- Second pivot of a robot's elbow, opposite the reducer. The wiring harness crosses the joint through its middle.
- Datum: the arm's middle plane, measured outward along the elbow axis.
- Fork ear: fixed, from 64 to 72 mm, with a 70 mm bore and six M4 threads on a 79 mm circle in its outer face.
- Elbow housing: swings, outer face at 56 mm. It holds a 65 × 85 × 10 ball bearing from 46 to 56 mm.
- The reducer on the other side already fixes the elbow sideways.
- Radial load: about 2.5 kN at worst.
- Slow swinging through 263°.
- The passage must be as wide as possible, with room for a plastic lining.
- Fitted from outside, with the elbow in place. 600 a year.

A flanged tube does this job: it slides in from outside through the ear and is pressed into the bearing. It is turned from C45 steel, which allows a thin wall and so a wide passage.

The bore is 59 mm. That leaves 3 mm under the 65 mm bearing seat, where 2.5 kN gives a mean shear stress of 2500 / 584 = 4.3 MPa.

The seat is 65.009 mm, a light fit in the bearing. Its shoulder stands 0.3 mm clear of the inner ring. Since the reducer already locates the elbow sideways, a hard shoulder here would load the two bearings against each other.

The collar is 69.92 mm in the ear's 70 mm bore, so it enters easily and still locates the pivot. An 88 mm flange, 4 mm thick, takes the six M4 screws.

The model, in CadQuery:

```python
"""J3 trunnion."""

import cadquery as cq

WIDE_PLAY = 0.08  # off the collar's diameter, so that it enters the ear's bore easily
TIGHT = 0.009
FLOAT = 0.3  # axial room at the second bearing of an axis, for the tolerances of what lies between
FORK_EAR = (64, 72, 90)  # inner face, floor, rim
ELBOW_HALF = 56
BEARINGS = {"6813": (65, 85, 10)}
J3_TRUNNION = {"bearing": "6813", "collar": 70, "flange_d": 88, "bore": 59}
J3_BOLTS = {"pcd": 79, "count": 6, "size": 4, "phase": 0}
TRUNNION_FLANGE = 4
EDGE = 0.3  # chamfer on every outside corner


def clearance(size):
    return {3: 3.4, 4: 4.5, 5: 5.5, 6: 6.6, 8: 9, 10: 11}[size]


d, _, width = BEARINGS[J3_TRUNNION["bearing"]]
start = ELBOW_HALF - width
shoulder = ELBOW_HALF + FLOAT
floor = FORK_EAR[1]
end = floor + TRUNNION_FLANGE

seat = (d + TIGHT) / 2
collar = (J3_TRUNNION["collar"] - WIDE_PLAY) / 2
flange = J3_TRUNNION["flange_d"] / 2
bore = J3_TRUNNION["bore"] / 2

# half section (radius, z)
profile = [
    (bore + EDGE, start),
    (seat - EDGE, start),
    (seat, start + EDGE),
    (seat, shoulder),
    (collar - EDGE, shoulder),
    (collar, shoulder + EDGE),
    (collar, floor),
    (flange - EDGE, floor),
    (flange, floor + EDGE),
    (flange, end - EDGE),
    (flange - EDGE, end),
    (bore + EDGE, end),
    (bore, end - EDGE),
    (bore, start + EDGE),
]

piece = cq.Workplane("XZ").polyline(profile).close().revolve(360, (0, 0, 0), (0, 1, 0))

# screws
screws = (
    cq.Workplane("XY", origin=(0, 0, floor - 1))
    .polarArray(J3_BOLTS["pcd"] / 2, J3_BOLTS["phase"], 360, J3_BOLTS["count"])
    .circle(clearance(J3_BOLTS["size"]) / 2)
    .extrude(TRUNNION_FLANGE + 2)
)

result = piece.cut(screws)
```
